A toy's wheel axle is driven at right angles by a small upright pinion. This part is the gear on the axle. Distances run along the axle from the pinion's axis, which crosses it.
- Axle: 3 mm, with a 4.2 mm collar whose far face is at 4.585, and knurled beyond. The gear turns with it.
- Pinion: 10 teeth, module 0.7, 20 degrees, profile shift +0.3, tip radius 4.3 mm. It fills 3.0 to 7.2 mm above the axle's centre. The axle must turn at two thirds of its speed.
- A fixed rib that carries the axle begins at 7.8. It takes the axle's side thrust on this gear.
- The housing's floor is 6.8 mm below the axle's centre.
- Torque at the axle: 24 N mm rated, 85 at stall.
- Made 200,000 times a year; greased.

Two thirds of the pinion's speed gives 15 teeth. On a right angle with so little room a face gear is the simplest answer, and moulding makes its odd teeth at no extra step. Acetal also slides well against the rib.

Each tooth is shaped at both ends as the rack that meshes with the pinion there, so its thickness and flank angle change along its length. Straight lines join the ends, which leaves the middle up to 0.07 mm a side thinner than the rack, so the ends touch first. The teeth run from 5.2 to 6.4 mm. The disc behind them is 1.2 mm thick and 6.5 mm in radius, which clears the floor by 0.3 mm.

The tooth side seats on the collar, and that sets the mesh. A 6 mm hub runs the other way to 7.6, leaving 0.2 mm to the rib, and gives the 2.92 mm press bore 2.4 mm of length between its lead-ins. At stall a tooth carries 85/5.25 = 16 N.

The hub's end rubs on the rib, so the moulding gate sits there in a dimple 0.5 mm deep.

CAD program (CadQuery, mm):

```python
"""Face gear on the axle. Its teeth stand on z = 0, which lies 4.585 from the pinion's axis, and +z points to that axis. Its hub bears on the rib that carries the axle."""

import math
import cadquery as cq

WALL = 1.6
WHEEL_X = 9.4
JOURNAL_D = 3
PRESS = 0.08
MODULE = 0.7
PRESSURE_ANGLE, BACKLASH, CROWN_BACKLASH = math.radians(20), 0.12, 0.26
PINION_TEETH = 10
AXLE_TEETH = 15
SHIFT = 0.3  # of the pinion
CROWN_DISC = 1.2
DIMPLE_D = 1.2
DIMPLE_DEPTH = 0.5
CROWN_GATE_R = 2.55
AXLE_CROWN_X = MODULE * (PINION_TEETH / 2 + SHIFT + 1.25)
BEARING_X = WHEEL_X - 0.1 - WALL  # 0.1 short of the rib that carries the axle


def turned(points):
    """A body of revolution about the z axis, from (radius, height) points."""
    return cq.Workplane("XZ").polyline(points).close().revolve(360, (0, 0, 0), (0, 1, 0))


def involute(angle):
    return math.tan(angle) - angle


def half_tooth(teeth, module, shift, radius):
    """Half a tooth's thickness at that radius, as an angle."""
    base = module * teeth / 2 * math.cos(PRESSURE_ANGLE)
    return (math.pi / 2 + 2 * shift * math.tan(PRESSURE_ANGLE) - BACKLASH / 2 / module) / teeth + involute(PRESSURE_ANGLE) - involute(math.acos(min(base / radius, 1)))


def crown_radii(teeth, module):
    return module * (teeth / 2 - 0.1), module * (teeth / 2 + 1.7)


def crown_tooth(teeth, pinion, module):
    """A face-gear tooth on +x, standing on z = 0: at both ends it is the rack that meshes with the pinion there, and straight lines join them."""
    axis, height, sections = module * (pinion / 2 + SHIFT + 1.25), 2.1 * module, []
    for radius in crown_radii(teeth, module):
        rolling, pitch = radius * pinion / teeth, math.tau * radius / teeth
        slope = math.tan(math.acos(module * teeth / 2 * math.cos(PRESSURE_ANGLE) / radius))
        width = lambda z: (pitch - CROWN_BACKLASH) / 2 - rolling * half_tooth(pinion, module, SHIFT, rolling) - (z - axis + rolling) * slope
        knee = max(0.1, (width(0) - pitch / 2 + 0.12) / slope)
        tip = min(height, (width(0) - 0.1) / slope)
        side = [(width(knee), -0.2), (width(knee), knee), (width(tip), tip)]
        points = [cq.Vector(radius, y, z) for y, z in side + [(-y, z) for y, z in side[::-1]]]
        sections.append(cq.Wire.makePolygon(points, close=True))
    return cq.Workplane(obj=cq.Solid.makeLoft(sections, True))


def shaft_hole(diameter, start, end):
    """A bore with a lead-in at both mouths."""
    r = diameter / 2
    return turned([(0, start), (r + 0.15, start), (r, start + 0.3), (r, end - 0.3), (r + 0.15, end), (0, end)])


hub, r = AXLE_CROWN_X - BEARING_X + 0.1, JOURNAL_D
gear = (
    cq.Workplane("XY")
    .circle(crown_radii(AXLE_TEETH, MODULE)[1] + 0.15 / 2)
    .extrude(-CROWN_DISC)
    .union(turned([(0, hub), (r - 0.1, hub), (r, -1), (0, -1)]))
)

tooth = crown_tooth(AXLE_TEETH, PINION_TEETH, MODULE)
for i in range(AXLE_TEETH):
    gear = gear.union(tooth.rotate((0, 0, 0), (0, 0, 1), 360 / AXLE_TEETH * i))

gear = gear.cut(shaft_hole(JOURNAL_D - PRESS, hub, 0))
dimple = cq.Workplane("XY", origin=(CROWN_GATE_R, 0, hub)).circle(DIMPLE_D / 2).extrude(DIMPLE_DEPTH)

result = gear.cut(dimple)
```
